A drone's arm folds 112° by hand, and this piece joins its 23 mm tube to the hinge; 240 a year, outdoors. Measure x outward along the arm from the hinge pin, and y from the tube's axis toward the side that the arm folds to. The upright 5 mm pin stands at y 8 in a bush 7 mm outside, 12 long. The body's fork is 15.1 mm wide inside, with a 1.2 mm friction washer each side, squeezed to 1.05; its outer flank, which stops the fold, lies at y 16. The body's half barrel fills the y-negative side up to x 28. A lock ring of 32.00 mm bore covers both halves from x 9 to 44 and slides 21 mm outward to unlock. Its sleeve has a 26.6 mm lip from x 47.4. At x 36 an M3 guide screw enters from above and a 5 x 6 press-in ball plunger from below. A 6.6 mm cable runs through. The rotor, 318 mm out, lifts up to 50 N.

The ring should take the bending, so the barrel must fit it closely: 31.92 mm in 32.00. That calls for turning, with the half lap and lug milled afterwards, in 7075 aluminium.

- The lug is 13 mm thick, which leaves 1.05 mm a side in the fork and squeezes the washers so that a folded arm stays put. Its end is rounded to 6.5 mm about the pin.
- Shoulders at x 11.1 meet the fork and stop the fold at 112°.
- Outboard of x 47 the diameter drops to 26 mm, so the sleeve's lip can slide over it.
- The tube is bonded 34 mm deep in a 23.3 mm bore, with rivet holes at x 83. At the seat's inner end the moment is 50 N × 262 mm = 13 N m, or 21 MPa in the 1.35 mm wall alone.
- A 12 mm bore passes the cable.

CAD program (CadQuery, mm):

```python
"""Hinge tongue."""

from math import cos, radians, sin, sqrt, tan
import cadquery as cq

FOLD = 112
GLUE = 0.15
RIVET_HOLE = 2.5
SLEEVE_BORE = 32
WIRE_BORE = 12
PIN_Y = 8
BARREL_D = SLEEVE_BORE - 0.08                 # so close that the lock ring takes the arm's bending before the pin does
ROOT_HALF = (16, 15)
LUG_T, LUG_R, BUSH = 13, 6.5, (7, 12)         # BUSH: outside, length
FRICTION_GAP = 1.05
FORK_GAP = LUG_T + 2 * FRICTION_GAP
LAP_X, BARREL_X, SOCKET_D, SOCKET_X, TUBE_X = 28, 47, 26, 90, 56
STOP_X = round((ROOT_HALF[0] - PIN_Y - (sqrt(BARREL_D ** 2 - FORK_GAP ** 2) / 2 - PIN_Y) * cos(radians(FOLD))) / sin(radians(FOLD)), 2)
GUIDE_X = 36
GUIDE_D = 3
PLUNGER = (5, 6)
ARM_TUBE = (23, 21)
TONGUE_RIVET_X = 83

TONGUE_OUTER = [(BARREL_D, -LUG_R), (BARREL_D, BARREL_X - 0.8), (BARREL_D - 1.6, BARREL_X), (SOCKET_D, BARREL_X), (SOCKET_D, SOCKET_X - 0.5), (SOCKET_D - 1, SOCKET_X)]
TONGUE_DRILLS = ((7, 10.5), (WIRE_BORE, 19))      # size, and where it ends; the small one makes room for the loom up to the lug
TONGUE_INNER = [(0, -LUG_R), *(p for (d, x), before in zip(TONGUE_DRILLS, (0, TONGUE_DRILLS[0][0])) for p in ((before, x - (d - before) / 2 / tan(radians(70))), (d, x))),
                (WIRE_BORE, TUBE_X), (ARM_TUBE[0] + 2 * GLUE, TUBE_X), (ARM_TUBE[0] + 2 * GLUE, SOCKET_X - 0.4), (ARM_TUBE[0] + 1, SOCKET_X)]
PLUNGER_SEAT = PLUNGER[0] - 0.03


def make_hinge_tongue():
    body = (
        cq.Workplane("XY")
        .polyline([(x, d / 2) for d, x in TONGUE_OUTER + TONGUE_INNER[::-1]])
        .close()
        .revolve(360, (0, 0, 0), (1, 0, 0))
    )
    # the half lap
    lap = cq.Workplane("XY", origin=(-LUG_R, -BARREL_D, 0)).box(
        LAP_X + 0.3 + LUG_R, BARREL_D, 2 * BARREL_D, centered=(False, False, True)
    )
    lug = (
        cq.Workplane("XY", origin=(STOP_X / 2 + LUG_R / 2, PIN_Y, -LUG_T / 2))
        .slot2D(STOP_X + 3 * LUG_R - 0.02, 2 * LUG_R)
        .extrude(LUG_T)
    )
    around_lug = (
        cq.Workplane("XY", origin=(-LUG_R - 1, 0, 0))
        .box(STOP_X + LUG_R + 1, 2 * BARREL_D, 2 * BARREL_D, centered=(False, True, True))
        .cut(lug)
    )
    plane = cq.Workplane("XY")
    return (
        body.cut(lap)
        .cut(around_lug)
        .cut(plane.center(0, PIN_Y).circle(BUSH[0] / 2).extrude(LUG_T, both=True))
        .cut(plane.center(GUIDE_X, 0).circle(GUIDE_D / 2).extrude(BARREL_D))
        .cut(plane.center(GUIDE_X, 0).circle(PLUNGER_SEAT / 2).extrude(-BARREL_D))
        .cut(plane.center(TONGUE_RIVET_X, 0).circle(RIVET_HOLE / 2).extrude(SOCKET_D, both=True))
    )


result = make_hinge_tongue()
```
